Six of these posts join the lower and upper side rails of a small tracked robot: 600 a year, all alike if possible.

Heights are from the lower rail's top. The upper rail's underside is at 255, and both rails are 30 wide. The thin side panel of the body is held to the outer face by M5 screws at 71 and 223, on the post's centre line. Its inner surface is 1 mm off the post. The screws go in from outside, when the post's inside can't be reached.

The rear pair also carries the tiller's hinge plates, which lie on the inner face from 43 to 167. If the tiller jams, the hinge pushes one post forward, along the rails, with 5.4 kN at 105. The air is humid.

The rear posts set the section, and the other four share it so that there is one part to saw. Built in at both ends, a 255 mm post pushed with 5.4 kN at 105 mm sees 5,400 × 0.105 × 0.150² / 0.255² = 196 N·m at its foot. A 30 × 30 × 2 tube has a modulus of about 1,870 mm³, so that is 105 MPa. S235 is enough, and the tube matches the rails' width for welding.

A 2 mm wall is too thin for a good M5 thread, and nobody can hold a nut inside. The outer wall therefore gets two 7 mm holes for rivet nuts, whose 1 mm heads fill the gap to the panel. The holes lie on the neutral axis of the forward bending, so they cost little strength. They are drilled in a jig, because the panel's holes must find them.

The model, in CadQuery:

```python
"""Upright."""

import cadquery as cq

FIXING_Z = (266, 418)
RIVET_NUT_HOLE = 7
TUBE, TUBE_WALL, TUBE_CORNER = 30, 2, 3
BEAM_TOP, SILL_HEIGHT, UPRIGHT_LENGTH = 155, 40, 255
DECK_Z = BEAM_TOP + SILL_HEIGHT


def rounded_bar(width, height, radius, length):
    return cq.Workplane("XY").rect(width, height).extrude(length).edges("|Z").fillet(radius)


bore = TUBE - 2 * TUBE_WALL
holes = (
    cq.Workplane("XZ", origin=(0, TUBE / 2, 0))
    .pushPoints([(0, z - DECK_Z) for z in FIXING_Z])
    .circle(RIVET_NUT_HOLE / 2)
    .extrude(2 * TUBE_WALL)
)

upright = (
    rounded_bar(TUBE, TUBE, TUBE_CORNER, UPRIGHT_LENGTH)
    .cut(rounded_bar(bore, bore, TUBE_CORNER - TUBE_WALL, UPRIGHT_LENGTH))
    .cut(holes)
)

result = upright
```
